A glass-lifting machine carries its counterweight as two stacks of plates, which together must weigh at least 500 kg and be no more than 250 mm thick on each side, and one fitter must be able to lift a plate within 25 kg. Measured from the steering axis and the ground, each stack hangs on two 30 mm welded studs at 450 mm height, 42 mm behind and 255 mm ahead, whose pitch may be 4 mm out; the chassis floor is at 180 mm, a wall rises from it 560 mm ahead and leans back 13°, and the steered drive wheel swings below, up to 331 mm high within 120 mm of the axis and 260 mm high within 175 mm. The plates stand outdoors, and 4,800 are needed a year.

Weight in little room at low cost means plain steel. S235 serves, since strength hardly matters. A laser cuts the outline from 20 mm plate without a pattern. Each plate weighs 24.2 kg (0.154 m² × 20 mm × 7,850 kg/m³), so twelve a side give 580 kg in 240 mm.

The outline fills the space behind the wall and stays over 20 mm clear of it. Underneath, a 250 mm radius arches over the swinging wheel, and the flat rear part stays at 340 mm. The foot stops at 188 mm, 8 mm above the floor, so the plates hang on their studs and never rest on a weld.

One stud passes a 31.5 mm hole. The other passes a slot of the same height, 38 mm long, which takes up 4 mm of error either way. Every plate fits either side.

The model, in CadQuery:

```python
"""Ballast plate."""

import math
import cadquery as cq

FLOOR_Z = 180
TAIL_Y = -105
DECK_Z = 545
BELLY_Z = 340
WHEEL_ARCH = (100, 90, -250)
ARCH_FOOT_Y = 335
HOOD_REAR = 560
BALLAST_T = 20
BALLAST_STUDS = [(-42, 450), (255, 450)]
BALLAST_HOLE, BALLAST_SLOT, BALLAST_LIFT = 31.5, 38, 8  # the plates hang on the studs, clear of the floor and its fillets


def wrap(plane, *rounds):
    """Wire: tangents anticlockwise round circles (u, v, radius). No radius: a sharp corner; a negative one: a hollow."""
    rounds = [(cq.Vector(*r[:2]), r[2] if len(r) > 2 else 0) for r in rounds]
    lines = []
    for (a, ra), (b, rb) in zip(rounds, rounds[1:] + rounds[:1]):
        way = b - a
        heading = math.atan2(way.y, way.x) - math.asin((rb - ra) / way.Length)
        right = cq.Vector(math.sin(heading), -math.cos(heading))
        lines.append((a + right * ra, b + right * rb))
    start = lines[0][0]
    outline = cq.Workplane(plane).moveTo(start.x, start.y)
    for (_, end), (following, _) in zip(lines, lines[1:] + lines[:1]):
        outline = outline.lineTo(end.x, end.y)
        if (following - end).Length > 1e-6:
            outline = outline.tangentArcPoint((following.x, following.y), relative=False)
    return outline.close()


foot = FLOOR_Z + BALLAST_LIFT
hole, slot = BALLAST_STUDS
result = (
    wrap("YZ", (TAIL_Y, BELLY_Z), WHEEL_ARCH, (ARCH_FOOT_Y, foot), (HOOD_REAR - 25, foot), (435, DECK_Z - 15, 15), (TAIL_Y, DECK_Z))
    .moveTo(*hole)
    .circle(BALLAST_HOLE / 2)
    .moveTo(*slot)
    .slot2D(BALLAST_SLOT, BALLAST_HOLE)  # takes up the welded studs' pitch and lean
    .extrude(BALLAST_T)
)
```
